This cross frame in a drone's fuselage holds the wings' rear tubes and two payload points. Positions are from the centre plane and the ground, in mm.
- Four tube blocks lie against its front face, centred at ±31.7, height 265.8, and ±121.6, height 262.9. Each is 16 wide, 40 high and 22 deep, with the tube bonded through its middle, and has two M4 screws, 28 apart, upright within 2°.
- Load in a hard yaw: 1.4 kN up or down at an outer block, 0.7 kN the other way at the inner one.
- Floor above: underside at 325, 4 thick, with slots 40.2 × 3.2 at ±70.
- Hull inside: half-width 173 at height 325, bottom at 220.
- Payload: M6 at ±60, height 208, below the hull; up to 50 N each.
- Cables pass at ±66 to ±87, height 248 to 252, at ±62, height 291, and a single 2 mm one at 64, height 246.
- 60 a year.

The loads run parallel to the frame and close to it, so a flat plate is enough, cut by laser from 6061-T6. Thickness follows from bearing and bending. At the screws, 1.4 kN on two M4 screws in 2 mm plate gives 1,400 / (2 × 2 × 4) = 88 MPa of bearing, well under the 276 MPa yield. Plywood this thin would crush there. Bending is the harder of the two: the tube's axis lies 11 + 1 = 12 mm ahead of the plate's middle, so 1.4 kN brings 17 N m. Shared by the plate above and below the outer block, about 65 mm wide from window to hull, that is 8,400 / (65 × 2² / 6) = 194 MPa, still under yield; 1.5 mm plate would come to 345 MPa, and so depend on the tube's help. These are averages: the stress peaks beside the narrow block, while the tube, bonded in both blocks, takes part of the twist.

The edge follows the hull's inside, where it is bonded, so the skin helps to carry the blocks' forces away. Two 40 mm tabs on top locate the floor. Two round-ended lugs, 18 mm wide, reach down through the hull with a 6.6 mm hole each, so the payload hangs on metal.

Between the inner and outer blocks on each side is a window 52 wide and 62 high. It lets the cables through and saves weight.

The model, in FreeCAD:

```python
"""Rear spar frame."""

import math

import FreeCAD as App
import Part
from FreeCAD import Vector

BOND = 0.15  # glue line
CLEAR = {2.5: 2.9, 3: 3.4, 4: 4.5, 5: 5.5, 6: 6.6}  # ISO 273 clearance holes
PLY = 4
CHINE_Z = 365
SHELL = 1.5
SKIRT = 8  # the sections run on past the chine by this much, for the forming tools
# y; half width at the chine; shoulder's half width and height; height on the centre line
HULL_ROWS = [
    (-1140, 55, 28, 22, 26), (-1080, 96, 54, 47, 53), (-1020, 122, 74, 68, 75), (-900, 153, 98, 97, 104),
    (-740, 172, 120, 120, 126), (-570, 181, 136, 135, 140), (-420, 184, 146, 142, 146), (-270, 186, 153, 144, 147),
    (-50, 184, 156, 144, 147), (190, 181, 154, 143, 146), (298, 178, 150, 140, 143)]
FLOOR_Z = 329
TAB_W = 40
TAB_X = 70
REAR_FRAME_T = 2
PAYLOAD_X = 60
PAYLOAD_Z = 208
PAYLOAD_LUG = 18

WING_LE_Y, WING_Z, ANHEDRAL, INCIDENCE = -112, 277, 1.9, 4.5
REAR_SLEEVE = (205, 6)
REAR_BLOCK = (16, 22, 40, 28, 4)
REAR_BLOCK_X = (32, 122)


def between(rows, at):
    """The row at a station, on curves that pass through the given rows and never overshoot them."""
    k = min(max(sum(r[0] <= at for r in rows) - 1, 0), len(rows) - 2)
    h = rows[k + 1][0] - rows[k][0]
    t = (at - rows[k][0]) / h

    def rate(i, c):
        return (rows[i + 1][c] - rows[i][c]) / (rows[i + 1][0] - rows[i][0])

    def slope(i, c):
        p, q = rate(max(i - 1, 0), c), rate(min(i, len(rows) - 2), c)
        return 2 * p * q / (p + q) if p * q > 0 else 0

    if not 0 <= t <= 1:
        return [rows[k][c] + rate(k, c) * h * t for c in range(1, len(rows[0]))]
    return [(1 + 2 * t) * (1 - t) ** 2 * rows[k][c] + t * (1 - t) ** 2 * h * slope(k, c)
            + t * t * (3 - 2 * t) * rows[k + 1][c] + t * t * (t - 1) * h * slope(k + 1, c)
            for c in range(1, len(rows[0]))]


def on_poles(poles, u):
    """A point of the clamped cubic B-spline on these poles, u from 0 to 1."""
    spans = len(poles) - 3
    knots = [0] * 3 + [i / spans for i in range(spans + 1)] + [1] * 3
    k = min(max(int(u * spans), 0), spans - 1)
    p = list(poles[k:k + 4])
    for r in range(1, 4):
        for j in range(3, r - 1, -1):
            a = (u - knots[j + k]) / (knots[j + k + 4 - r] - knots[j + k])
            p[j] = (1 - a) * p[j - 1] + a * p[j]
    return p[3]


def inset(curve, u, station, depth):
    """The point that lies depth under a skin, square to it, in the plane of its section. Points of sections are complex numbers."""
    along = curve(u + 1e-4, station) - curve(u - 1e-4, station)
    inward = 1j * along / abs(along)
    lean = ((curve(u, station + 0.5) - curve(u, station - 0.5)) / inward).real
    return curve(u, station) + inward * depth * math.hypot(1, lean)


def solve(f, low, high):
    """Where f changes its sign between low and high."""
    for _ in range(36):
        middle = (low + high) / 2
        low, high = (middle, high) if (f(middle) > 0) == (f(low) > 0) else (low, middle)
    return low


def spread(a, b, steps):
    return [a + (b - a) * k / steps for k in range(steps + 1)]


def plate(face, thickness):
    """A flat piece, with its middle plane at z = 0."""
    upper = face.extrude(Vector(0, 0, thickness / 2))
    lower = face.extrude(Vector(0, 0, -thickness / 2))
    return upper.fuse(lower)


def slot(x, low, high, radius, thickness):
    """An upright piece with round ends, centred at the heights low and high."""
    z = -thickness / 2
    a, b = Vector(x - radius, low, z), Vector(x + radius, low, z)
    c, d = Vector(x + radius, high, z), Vector(x - radius, high, z)
    wire = Part.Wire([
        Part.Arc(a, Vector(x, low - radius, z), b).toShape(),
        Part.LineSegment(b, c).toShape(),
        Part.Arc(c, Vector(x, high + radius, z), d).toShape(),
        Part.LineSegment(d, a).toShape(),
    ])
    return Part.Face(wire).extrude(Vector(0, 0, thickness))


def hole(x, y, diameter, thickness):
    return Part.makeCylinder(diameter / 2, thickness, Vector(x, y, -thickness / 2))


WING_AT = App.Placement(
    Vector(0, WING_LE_Y, WING_Z),
    App.Rotation(Vector(0, 1, 0), ANHEDRAL) * App.Rotation(Vector(1, 0, 0), -INCIDENCE))


def hull_poles(y):
    width, shoulder_x, shoulder_h, height = between(HULL_ROWS, y)
    chine, shoulder = complex(width, 0), complex(shoulder_x, shoulder_h)
    flank = [chine + (shoulder - chine) * f for f in (-SKIRT / shoulder_h, 0.3, 0.72, 1)]
    return [*flank, complex(0.68 * shoulder_x, (shoulder_h + 3 * height) / 4), complex(0.3 * shoulder_x, height), complex(0, height)]


def hull_point(u, y, depth):
    """x and height from the chine; u runs from the port chine (0) over the centre line (1) to starboard (2)."""
    def curve(u, y):
        p = on_poles(hull_poles(y), min(u, 2 - u))
        return p if u <= 1 else -p.conjugate()
    return inset(curve, u, y, depth)


def at_height(y, height, depth):
    return solve(lambda u: hull_point(u, y, depth).imag - height, 0, 1)


RIM_DEPTH = SHELL + BOND


def frame_outline(y, thickness, top):
    """The room inside the hull where it is narrowest over the frame's thickness."""
    at = y + thickness / 2 if y > 0 else y - thickness / 2
    start = at_height(at, 0.4, RIM_DEPTH)
    run = [hull_point(u, at, RIM_DEPTH) for u in spread(2 - start, start, 32)]
    points = [Vector(p.real, CHINE_Z - p.imag, 0) for p in run]
    skin = Part.BSplineCurve()
    skin.interpolate(Points=points, Parameters=[float(k) for k in range(len(points))])
    face = Part.Face(Part.Wire([skin.toShape(), Part.LineSegment(points[-1], points[0]).toShape()]))
    return face.common(Part.makePlane(500, top, Vector(-250, 0, 0))).Faces[0]


REAR_BLOCK_AT = [WING_AT.multVec(Vector(x, *REAR_SLEEVE)) for x in REAR_BLOCK_X]
REAR_FRAME_Y = REAR_BLOCK_AT[0].y + (REAR_BLOCK[1] + REAR_FRAME_T) / 2


def block_screws(places, size):
    """The screws stand above and below the sleeve, square to it."""
    square = Vector(0, 1, 0).cross(WING_AT.Rotation.multVec(Vector(1, 0, 0)))
    return [at + square * (k * size[3] / 2) for at in places for k in (-1, 1)]


y = REAR_FRAME_Y
thickness = REAR_FRAME_T
size = REAR_BLOCK

body = plate(frame_outline(y, thickness, FLOOR_Z - PLY), thickness)
added, removed = [], []
for side in (-1, 1):
    added.append(Part.makeBox(
        TAB_W, 2 * PLY, thickness,
        Vector(side * TAB_X - TAB_W / 2, FLOOR_Z - 2 * PLY - 0.5, -thickness / 2)))
    added.append(slot(side * PAYLOAD_X, PAYLOAD_Z, PAYLOAD_Z + PAYLOAD_LUG, PAYLOAD_LUG / 2, thickness))
    removed.append(hole(side * PAYLOAD_X, PAYLOAD_Z, CLEAR[6], thickness))
    removed.append(slot(side * (TAB_X + 2), 272 - (62 - 52) / 2, 272 + (62 - 52) / 2, 52 / 2, thickness))
    for p in block_screws(REAR_BLOCK_AT, size):
        removed.append(hole(side * p.x, p.z, CLEAR[size[4]], thickness))

result = body.multiFuse(added).cut(removed).removeSplitter()
Part.show(result)
```
